The bridge is the base of a camera's fork. It sits on the pan spindle and holds the fork's two side plates. 30 a year.

Datum: pan axis and camera foot; x across, y back, z up.

- Spindle: face at z 35, 30 mm across, with four M3 threads on a 23 mm circle at 45°. A 14 mm pilot rises to z 38, and leads come up through it.
- A gear wheel lies against the same face, held by M2.5 screws from below at x ±22.5, y 0.
- Side plates: inner faces at x ±25.5, M3 screws at y ±12, z 45.5.
- A motor 15 mm across lies along x at z 49.8, from x 5.5 to 25.5.
- A cover's 8 mm feet land at z 39, x 0, y ±13.5, with M2.5 screws.
- A 3 mm stop pin hangs down at x −22.5, y −13.5.
- Up to z 40.5 everything turns inside a fixed mouth of radius 31.
- Load: 50 N sideways at z 129, the top of the camera when it looks straight up.

Side plates, motor and spindle all meet here and must stay square to each other, so I mill the bridge from one 6061-T6 block, 51 × 34 × 14.5 mm.

Two crossing channels leave a 4 mm floor and four corner posts. The channel along x is 16.5 mm wide and clears the motor by 0.75 mm a side. The one along y is 28 mm wide, which frees the spindle screws' heads and the cover's feet. The posts give the side plates a tall seat and take their M3 threads.

The block's corners have a 2 mm radius. That brings them to radius 29.9, 1.1 mm inside the mouth; square corners would leave only 0.35 mm.

The stop pin is pressed 4 mm deep under a post, where there is metal to spare.

The knock bends the floor with 50 × 94 = 4,700 N mm. In line with two of the spindle's screw holes 27 mm of width is left, which gives 65 MPa.

CAD program (OpenSCAD, mm):

```openscad
// Yoke bridge.

$fn = 96;

PAN_WHEEL_Z = 31;
PAN_WHEEL_T = 4;
PAN_WHEEL_SCREW_X = 22.5;
PAN_FINGER = [-22.5, -13.5];
STOP_PIN = 3;
FINGER_SEAT = 4;
SPINDLE_PILOT = 14;
SPINDLE_PCD = 23;
BRIDGE_W = 34;
BRIDGE_R = 2;
BRIDGE_FLOOR = 4;
BRIDGE_TOP = 49.5;
BRIDGE_SLOTS = [28, 16.5];
BRIDGE_Z = PAN_WHEEL_Z + PAN_WHEEL_T;
BRIDGE_COVER_Y = 13.5;
CHEEK_X = 25.5;
CHEEK_SCREW = [12, 45.5];
DOWEL_TIGHT = 0.02;
CLEAR_M3 = 3.4;
eps = 0.01;

floor_top = BRIDGE_Z + BRIDGE_FLOOR;

// Four holes on a bolt circle, at 45 degrees.
module ring_of(pcd) {
    for (a = [45:90:315])
        rotate(a) translate([pcd / 2, 0]) children();
}

// A slot across the bridge, open at the top and at both ends.
module slot(x, y) {
    translate([-x / 2, -y / 2, floor_top])
        cube([x, y, BRIDGE_TOP - floor_top + eps]);
}

module floor_hole(d) {
    translate([0, 0, BRIDGE_Z - eps])
        cylinder(d = d, h = BRIDGE_FLOOR + 2 * eps);
}

module bridge() {
    difference() {
        translate([0, 0, BRIDGE_Z])
            linear_extrude(BRIDGE_TOP - BRIDGE_Z)
                offset(r = BRIDGE_R)
                    square([2 * (CHEEK_X - BRIDGE_R), BRIDGE_W - 2 * BRIDGE_R], center = true);

        slot(BRIDGE_SLOTS[0], BRIDGE_W + 2 * eps);
        slot(2 * CHEEK_X + 2 * eps, BRIDGE_SLOTS[1]);
        floor_hole(SPINDLE_PILOT);
        ring_of(SPINDLE_PCD) floor_hole(CLEAR_M3);
        for (p = [[PAN_WHEEL_SCREW_X, 0], [-PAN_WHEEL_SCREW_X, 0], [0, BRIDGE_COVER_Y], [0, -BRIDGE_COVER_Y]])
            translate(p) floor_hole(2.5);  // M2.5

        for (s = [-1, 1])
            translate([0, s * CHEEK_SCREW[0], CHEEK_SCREW[1]])
                rotate([0, 90, 0])
                    cylinder(d = 3, h = 2 * CHEEK_X + 2 * eps, center = true);  // M3

        translate([PAN_FINGER[0], PAN_FINGER[1], BRIDGE_Z - eps])
            cylinder(d = STOP_PIN - DOWEL_TIGHT, h = FINGER_SEAT + eps);
    }
}

bridge();
```
